This member ties the front of a tracked mower's frame together and carries the mount of a snow blade.
- It sits between two side plates whose inner faces are 632 mm apart; their noses are 62 mm high.
- A right-angled mount lies on its front and top faces. Five M8 bolts hold it: four run fore and aft at 50 and 175 mm either side of the middle, and one runs vertically in the middle.
- Each bolt passes through a welded-in spacer, 16 mm in diameter.
- Two actuators pull on the mount with up to 3,000 N each, mostly forward, from points 47 mm ahead of and 51 mm above the member's centre, 245 mm either side of the middle.
- The side plates close both ends, and the finished frame goes through an oven.
- 1,000 a year.

Bending and twist together call for a closed section, and the mount needs two flat faces at a right angle. Square tube gives both. I take 40 × 40 × 2.5 mm S235, sawn to 632 mm and drilled in a jig.

With 3,000 N entering at each outer bolt, 141 mm from the side plate, the bending moment is 423 N m. At a section weakened by the bolt holes the modulus is about 2,680 mm³, so the stress is 158 MPa against a yield of 235, even with the ends counted as free. The twist of about 196 N m towards each end adds 28 MPa of shear.

The five cross holes are 16.25 mm, so the spacers slip in before welding. Two 6 mm holes underneath, 36 mm from the ends, vent the tube once the plates close it.

The model, in OpenSCAD:

```openscad
// Cross member.

$fn = 96;

SIDES = [1, -1];
PLATE = 4;
VENT_D = 6;
SIDE_Y = 320;
INNER_Y = SIDE_Y - PLATE;
CROSS = 40;
CROSS_WALL = 2.5;
MOUNT_YS = [-175, -50, 50, 175];
CROSS_SLEEVE_HOLE = 16.25;
CROSS_VENT_Y = 280;

module rounded_rectangle(width, height, r) {
    offset(r = r)
        square([width - 2 * r, height - 2 * r], center = true);
}

module box_section(width, height, wall) {
    difference() {
        rounded_rectangle(width, height, 2 * wall);
        rounded_rectangle(width - 2 * wall, height - 2 * wall, wall);
    }
}

CROSS_VENTS = [for (s = SIDES) [0, s * CROSS_VENT_Y, -CROSS / 2]];

module sleeve_hole() {
    cylinder(d = CROSS_SLEEVE_HOLE, h = 2 * CROSS, center = true);
}

// from the middle of the cross member
module mount_bolts() {
    for (y = MOUNT_YS)
        translate([0, y, 0])
            rotate([0, 90, 0])
                sleeve_hole();
    sleeve_hole();
}

// Square tube with two vents underneath
module rear_cross_member() {
    difference() {
        rotate([90, 0, 0])
            linear_extrude(height = 2 * INNER_Y, center = true)
                box_section(CROSS, CROSS, CROSS_WALL);
        for (vent = CROSS_VENTS)
            translate(vent)
                cylinder(d = VENT_D, h = 4 * CROSS_WALL, center = true);
    }
}

difference() {
    rear_cross_member();
    mount_bolts();
}
```
